Eight M10 screws on a 76 circle, the first at 0°, hold the inner edge of a thin spring plate to an aluminium riser, and a ring is needed under their heads to spread the load and centre the plate. The plate is 0.76 thick with a 42.2 bore; measured from its top, the riser's 42 bore begins 0.96 below. A 6 mm dowel at 202.5° on the same circle stands 4.2 above the plate, a hub's underside lies 17.7 above it, signal leads pass from 50 outward from the axis, and cables come up through a 36 bore. Each screw pulls with 43 kN, and the joint passes up to 1,140 N m. It is dry there, and 400 rings a year will do.

The screw heads settle the material. An M10 head, 16 across over an 11 hole, bears on 106 mm², so 43 kN presses with about 400 MPa. That would crush aluminium 6061, which yields at 240, but not steel C45.

The ring is 93 across, just enough for the heads, which reach 76 + 16 = 92, and it stays clear of the leads. It is 6 thick. With heads 10 high that leaves 1.7 under the hub.

A spigot 41.96 across and 3 long passes through the plate and stands 2 deep in the riser's bore, so it centres the plate. The 38 bore clears the cables, and its edges are broken by 1. The dowel has a 6.2 hole right through, so it never decides where the ring sits. The ring is turned, then drilled on the mill.

The part in build123d (millimetres):

```python
"""Swivel pressure ring. It centres the flex plate on the riser, and clamps its inner edge.

z runs toward the screws' heads, and the top of the flex plate lies at z = 113.26."""

import math
from collections import namedtuple
from dataclasses import dataclass
from build123d import *

JOINT_GAP = 1.5
LEAD_IN = 0.5
SLIP = 0.04  # pilots and spigots, off the shaft
DOWEL_PLAY = 0.2  # round the free end of a dowel, in a piece that a spigot centres and clamped faces drive
SHIM = 0.2  # friction shim on each sensor's hub, and on each edge of a flex plate
PITCH = {2.5: 0.45, 3: 0.5, 4: 0.7, 5: 0.8, 6: 1, 8: 1.25, 10: 1.5, 12: 1.75, 16: 2}
CLEARANCE = {2.5: 2.9, 3: 3.4, 4: 4.5, 5: 5.5, 6: 6.6, 8: 9, 10: 11}
COUNTERBORE = {3: 6.5, 4: 8, 5: 9.5, 6: 11, 8: 14.5, 10: 17.5}
WASHER = {5: (5.3, 10, 1), 8: (8.4, 16, 1.6), 10: (10.5, 20, 2)}  # ISO 7089, 300 HV: bore, outside, thickness
SCREW_LENGTHS = (4, 5, 6, 8, 10, 12, 16, *range(20, 70, 5), *range(70, 120, 10))
BRACKET_SHEET = 2.28
SWIVEL_BAND = (100, 24)  # seat radius, width
HUB_SPIGOT = 6
HUB_PILOT = 3
PRESSURE_SPIGOT = 3
SENSOR_BOARD_HOLES = [(-16.5, 7.5), (16.5, 7.5)]
SPACER = 3
BOARD_THICKNESS = 1.6
BRACKET_PITCH = 13
PLUG = (6, 18, 24)
PLUG_ANGLE = 225
ENCODER_ANGLE = 135
LUG_SHEET = 0.8
HERE, OVER = Location(), Rot(180, 0, 0)
Holes = namedtuple("Holes", "what kind d depth places fine", defaults=[0])  # each goes down from its place; fine: the pitch of a fine thread


def circle_of(across, angles, z=0):
    """Places on a bolt circle."""
    return [Rot(0, 0, a) * Pos(across / 2, 0, z) for a in angles]


def around(radius, angles, z):
    """Places on a cylinder, looking outward."""
    return [Rot(0, 0, a) * Pos(radius, 0, z) * Rot(0, 90, 0) for a in angles]


def spaced(count, first=0):
    return [first + 360 * k / count for k in range(count)]


@dataclass
class Screws:
    """A set of like screws. Their spots lie in the face that is tapped, z toward the heads.

    Cap screws are of grade 12.9. Threads are set with a medium locker, which also seals the holes that are tapped through a wall.
    Earth screws go in dry, and the covers' screws have a dry patch, which is harmless to the plastic."""

    what: str
    d: float
    spots: list
    grip: float  # with the washer
    hold: float = 1.5  # least thread in use, in diameters
    standard: str = "ISO4762"
    washers: bool = False

    @property
    def length(self):
        return next(n for n in SCREW_LENGTHS if n >= self.grip + self.hold * self.d)

    @property
    def piece(self):
        return f"{ {'ISO4762': 'Screw', 'ISO7380': 'Button screw', 'ISO10642': 'Sunk screw', 'DIN923': 'Shoulder screw'}[self.standard]} M{self.d}x{self.length}"

    def heads(self, at=HERE):
        return [at * s * Pos(0, 0, self.grip) for s in self.spots]

    def tapped(self, through=0):
        depth = through or math.ceil(self.length - self.grip + 1.5 * PITCH[self.d] + 0.3)
        return Holes(self.what, "tap through" if through else "tap", self.d, depth, self.spots)

    def passing(self, thickness=None):
        thickness = thickness or self.grip
        return Holes(self.what, "drill", CLEARANCE[self.d], thickness, [s * Pos(0, 0, thickness) for s in self.spots])

    def sunk(self, thickness):
        clear = self.passing(thickness)
        if self.standard == "ISO10642":
            return [clear._replace(kind="countersink", d=self.d, places=self.heads(), depth=self.grip + 0.5)]
        across, deeper = (WASHER[self.d][1] + 1, WASHER[self.d][2]) if self.washers else (COUNTERBORE[self.d], 0)
        return [clear, clear._replace(kind="counterbore", d=across, depth=thickness - self.grip + deeper)]


def drill(*sets):
    """Cuts sets of holes in the part that is being built. Threads are plain, at the major diameter."""
    for h in sets:
        r, top = h.d / 2, 1
        if h.kind == "tap":
            core, foot = r - PITCH[h.d] / 2, h.depth + 3 * PITCH[h.d]
            side = [(r, top), (r, -h.depth), (core, -h.depth), (core, -foot)]
        elif h.kind == "countersink":
            rim, core = 1.12 * h.d + 0.1, CLEARANCE[h.d] / 2
            side = [(rim + top, top), (core, core - rim), (core, -h.depth)]
        else:
            side = [(r, top), (r, -h.depth - {"ream": 1, "counterbore": 0}.get(h.kind, 0.4))]
        tool = barrel([(0, top), *side, (0, side[-1][1])])
        add([tool.moved(p) for p in h.places], mode=Mode.SUBTRACT)


class R(float):
    """As a corner's third number: a radius. A plain number there is a chamfer."""


def broken(corners):
    """For each corner of a closed outline: where it starts, its middle if it is round, and where it ends."""
    out = []
    for before, here, after in zip(corners[-1:] + corners[:-1], corners, corners[1:] + corners[:1]):
        p = Vector(*here[:2])
        if len(here) == 2:
            out.append((p, None, p))
            continue
        u, v = ((Vector(*q[:2]) - p).normalized() for q in (before, after))
        half, size = math.radians(u.get_angle(v)) / 2, here[2]
        if isinstance(size, R):
            out.append((p + u * (size / math.tan(half)), p + (u + v).normalized() * (size / math.sin(half) - size), p + v * (size / math.tan(half))))
        else:
            out.append((p + u * size, None, p + v * size))
    return out


def outline(corners, plane=Plane.XZ):
    """The face within corners (radius, z)."""
    edges, parts = [], broken(list(corners))
    for (start, middle, end), (onward, _, _) in zip(parts, parts[1:] + parts[:1]):
        if middle is not None:
            edges.append(Edge.make_three_point_arc(*map(plane.from_local_coords, (start, middle, end))))
        elif (end - start).length > 1e-6:
            edges.append(Edge.make_line(*map(plane.from_local_coords, (start, end))))
        if (onward - end).length > 1e-6:
            edges.append(Edge.make_line(*map(plane.from_local_coords, (end, onward))))
    return Face(Wire(edges))


def barrel(corners, at=HERE):
    return Solid.revolve(outline(corners), 360, Axis.Z).moved(at)


Bearing = namedtuple("Bearing", "name bore across width")


def bond_screw(place):
    return Screws("bond", 4, [place], LUG_SHEET, 1.3, "ISO7380")


@dataclass(eq=False)
class Motor:
    """A frameless servo motor with its shaft, brake and encoder. Joints of like size share all of it.

    Housing, end shield, brake, encoder and rear cap each stand in a pilot of the one before, and all come off with their screws."""

    name: str
    rating: str
    stator_d: float
    stator_bore: float
    stack: float
    winding: float
    body_d: float
    front: Bearing
    rear: Bearing
    tail: Bearing  # of the cable tube
    seal: tuple  # shaft seal: land, outside, width
    bore: float
    tube_bore: float
    shield: float
    brake: tuple  # outside, length, disc, N m
    brake_circle: float
    lead: float  # of the stator
    screws: tuple  # end shield, brake, wave generator
    shaft_end: float
    output_face: float
    bracket: tuple  # radius of the tab, of the screws

    def __post_init__(self):
        self.stack_front = -self.winding - 2
        self.stack_rear = self.stack_front - self.stack
        self.shield_spigot = 3
        self.housing_end = self.stack_rear - self.winding - 2 - self.shield_spigot
        self.rear_seat = self.housing_end + self.shield_spigot - self.rear.width
        self.shield_back = self.housing_end - self.shield
        self.shield_rim = self.shield_back - 1.5
        self.brake_back = self.shield_back - self.brake[1]
        self.encoder_back = self.brake_back - 7
        self.cap_floor = self.encoder_back - 5
        self.tail_seat = self.cap_floor - self.tail.width
        self.back = self.tail_seat - 2
        self.pilot_d = self.body_d + 1
        self.seal_seat = self.front.width + 1.5
        self.nose = self.seal_seat + self.seal[2] + 1
        self.magnet_seat = self.front.bore + 1
        self.flats = self.rear.bore - 3
        self.code_d, self.rear_pilot, self.rear_r = self.flats + 11, self.flats + 17, self.brake[0] / 2
        self.cap_flat = self.rear_pilot / 2 + 5.5
        self.tube_d, self.tube_end = self.tail.bore, self.output_face + round(self.tail.bore / 4)
        self.spigot_d = round(self.tube_bore + 6)
        self.wave_recess = self.seal[0] + 2
        self.shield_screws = Screws("end shield", self.screws[0], [p * OVER for p in circle_of((self.stator_d + self.body_d) / 2, spaced(6, 30), self.housing_end)], self.housing_end - self.shield_rim)
        self.brake_screws = Screws("brake", self.screws[1], [p * OVER for p in circle_of(self.brake_circle, (45, 135, 270), self.shield_back)], self.shield_back - self.back, 1.3)
        self.wave_screws = Screws("wave generator", self.screws[2], circle_of((self.seal[0] + self.bore) / 2, spaced(6), self.shaft_end), 4, 1.2)
        self.bracket_screws = Screws("harness bracket", 3, [Pos(self.bracket[1], s * BRACKET_PITCH / 2) for s in (-1, 1)], BRACKET_SHEET, 1.2)
        self.back_frame = Rot(0, 0, 90) * Pos(0, 0, self.back) * OVER
        self.key_at = around(self.body_d / 2, [0], self.stack_front - self.stack / 2)[0]
        # Each ring's set screw is reached from the side before the next piece goes on.
        self.code_screws = [Holes("code ring", "tap through", 2.5, (self.code_d - bore) / 2, around(self.code_d / 2, [0], z))
                            for bore, z in ((self.flats, self.brake_back - 3), (self.tube_d, self.encoder_back - 2.6))]
        beside = self.rear_r + PLUG[0] / 2
        self.notch_at = circle_of(2 * beside, [PLUG_ANGLE], self.shield_rim)[0]
        self.plug_at = self.notch_at * Pos(0, 0, -9)
        self.bond_screw = bond_screw(self.notch_at * Pos(0, 14) * Rot(0, 0, -90) * OVER)
        self.tab_screw = bond_screw(circle_of(2 * beside + 6, [180], self.shield_rim)[0] * Rot(0, 0, -90) * OVER)
        self.brake_socket = circle_of(2 * beside - 2, [PLUG_ANGLE - round(math.degrees(14 / self.rear_r))], self.brake_back + 8)[0]
        self.encoder_socket = circle_of(2 * beside, [ENCODER_ANGLE], self.brake_back - 3.5)[0]


LARGE = Motor("large", "1500 W 7.2 N m 200 V 7 A", 140, 92, 38, 11, 159, Bearing("6812", 60, 78, 10), Bearing("6811", 55, 72, 9), Bearing("6708", 40, 50, 6),
              (58, 72, 8), 44, 36, 9, (118, 26, 86, 16), 100, 5.5, (5, 4, 4), 42, 75, (15.5, 50))


@dataclass(eq=False)
class Support:
    """At J1 and J4 a second crossed roller bearing stands on the reducer's ring, and takes the arm's weight and tilt past reducer and sensor.

    The sensor drives its inner ring through a riser and a flex plate. The ring carries a hub, against which a two-piece clamp
    with a tapered groove draws the next link. The band hides it all."""

    name: str
    bore: float
    outer: float  # height of the outer ring
    bolts: tuple  # of the inner ring: circle, thread
    grease_seal: tuple  # in the sleeve: outside, width
    plate: float  # thickness of the flex plate
    pressure_ring: float
    spigot_d: float
    neck_r: float
    tip_r: float
    flange: float
    lip: float  # of the clamp
    screw: tuple  # across the clamp's gap: radius, seat, thread
    dowel: float
    band: tuple


@dataclass(eq=False)
class Drive:
    """A hollow strain wave reducer of one catalogue size, with its motor housing and torque sensor."""

    size: int
    motor: Motor
    across: float
    flange: float  # top of the motor housing's flange
    ring: float  # height of the reducer's fixed ring
    fixed_bolts: tuple  # circle, thread
    output_d: float
    output_bolts: tuple
    seal_width: float
    sensor: float
    spoke_width: float  # at the waist
    hub_r: float
    hub_bolts: tuple  # circle, thread, count
    dowel: float
    floor: float  # of the driven piece, or of the hub
    board_y: float
    cord: float  # of the O-rings
    face_rings: tuple  # O-rings in the output face: outside its screws, under the lid
    ways: tuple  # angles at which grease goes in and out
    retained: float  # angle of the first of three screws that hold reducer and motor together
    grams: tuple  # flexspline side, output side, wave generator
    washers: bool = False  # where the hub's screws bear on a casting
    seat: float = 0
    support: Support = None

    def __post_init__(self):
        m, s = self.motor, self.support
        self.face = m.output_face
        self.ring_top, self.hub_face = self.flange + self.ring, self.face + self.sensor
        self.rim = self.seam = self.face - 1
        self.clamped = retained_at = self.ring_top
        self.floor_face = self.hub_face + self.floor
        self.hub_heads = self.floor_face - self.hub_bolts[1] - 0.5
        self.lead_r = max(self.hub_r + 3.5, 28.5)
        if s:
            self.sleeve_top = self.hub_face - 2
            self.clamped, retained_at = self.sleeve_top + s.outer, self.sleeve_top - m.screws[0] - 5
            self.inner_top = self.clamped + 0.5 + HUB_PILOT
            self.plate_top = self.inner_top + s.plate
            self.hub_foot, self.hub_heads = self.plate_top + SHIM, self.plate_top + s.pressure_ring
            self.rim = self.clamped + self.fixed_bolts[1] + 0.5 + self.seal_width
            self.clamp_foot = self.rim + JOINT_GAP + 0.5
            self.split = self.clamp_foot + s.lip + s.flange
            self.shoulder = self.split + s.flange + s.lip + 0.5
            self.seam, self.floor_face = self.shoulder - s.band[1] - JOINT_GAP, self.split + HUB_SPIGOT
            self.land_d = min(self.output_d, 2 * s.neck_r)
            self.hub_pilot, self.lead_r = self.land_d - 6, (self.hub_r - 1 + s.bore / 2) / 2
        self.next_face = self.seam + JOINT_GAP
        self.shim_seat = self.hub_face - SHIM
        self.spline_r = self.size * 1.27
        self.well_d, self.seal_d, self.recess_d = self.across + 1, self.across + 4, self.output_d + 0.3
        self.housing_spigot, self.lid_d = self.output_d - 6, self.output_bolts[0] - self.output_bolts[1] - 2.5
        self.lid_face, self.lid_top, self.spoke_foot = self.face + 1.5, m.tube_end + 1, self.face + 2
        self.rim_r = (self.output_bolts[0] - COUNTERBORE[self.output_bolts[1]]) / 2 - 1.25
        self.spoke_r, self.spoke_length = (self.rim_r + self.hub_r) / 2, self.rim_r - self.hub_r
        self.groove = (self.face + 2 * self.cord + 0.3, {1.5: 2, 2: 2.65}[self.cord], self.output_d - 1.5 * self.cord + 0.25)  # middle, width, root
        self.way_d, self.way_z, self.way_r = 4 if self.size > 25 else 3, (self.seat + self.flange) / 2, round(self.spline_r + 4)
        circle, d = self.fixed_bolts
        self.fixed_screws = Screws("reducer", d, circle_of(circle, spaced(12, 15), self.seat), self.clamped - self.seat)
        self.seat_ring = self.fixed_screws.tapped().depth + 3 * PITCH[d] + d / 2 + 1 - self.seat
        self.clock_at = circle_of(circle, [0], self.seat)[0]
        self.retaining_screws = Screws("retaining", m.screws[0], circle_of(circle, spaced(3, self.retained), self.flange), retained_at - self.flange)
        circle, d = self.output_bolts
        self.output_screws = Screws("reducer output", d, circle_of(circle, spaced(12, 15), self.face), self.sensor - d - 1.5, 1.1)
        circle, d, count = self.hub_bolts
        self.hub_screws = Screws("sensor hub", d, circle_of(circle, spaced(count), self.shim_seat), self.hub_heads - self.shim_seat, 1, washers=self.washers)
        self.dowel_at = circle_of(circle, [180 + 180 / count], self.hub_face)[0]
        self.bond_screw = bond_screw(circle_of(circle + 19, [180 + 180 / count], self.floor_face)[0] * Rot(0, 0, 90))
        self.leads = circle_of(2 * self.lead_r, spaced(2, 150), self.floor_face)
        self.boards = [Rot(0, 0, a) * Pos(0, self.board_y, self.floor_face) for a in spaced(2)]
        self.board_screws = Screws("sensor board", 2.5, [b * Pos(p) for b in self.boards for p in SENSOR_BOARD_HOLES], SPACER + BOARD_THICKNESS, 1.3)


SWIVEL = Support("Swivel", 120, 18, (132, 6), (170, 5), 0.76, 6, 146, 80, 85.5, 7, 4.5, (92, 13.5, 6), 4, SWIVEL_BAND)
SIZE_45 = Drive(45, LARGE, 190, 19, 36, (180, 6), 162, (140, 8), 7, 18, 6, 47, (76, 10, 8), 6, 11, 42, 2, ((153, 2), (120, 2)), (240, 300), 30, (2300, 4100, 1200), seat=9, support=SWIVEL)


def pressure_ring_profile(j):
    spigot, bore, out, foot = (j.motor.spigot_d - SLIP) / 2, j.motor.spigot_d / 2 - 2, j.hub_r - 0.5, j.plate_top - PRESSURE_SPIGOT
    return [(bore, j.hub_heads, 1), (bore, foot, 1), (spigot, foot, LEAD_IN), (spigot, j.plate_top), (out, j.plate_top, 0.3), (out, j.hub_heads, 0.3)]


def pressure_ring_holes(j):
    thickness = j.support.pressure_ring
    return [j.hub_screws.passing()._replace(depth=thickness), Holes("dowel", "drill", j.dowel + DOWEL_PLAY, thickness, [j.dowel_at * Pos(0, 0, j.hub_heads - j.hub_face)])]


j = SIZE_45

with BuildPart() as part:
    revolve(outline(pressure_ring_profile(j)), Axis.Z)
    drill(*pressure_ring_holes(j))

result = part.part
```
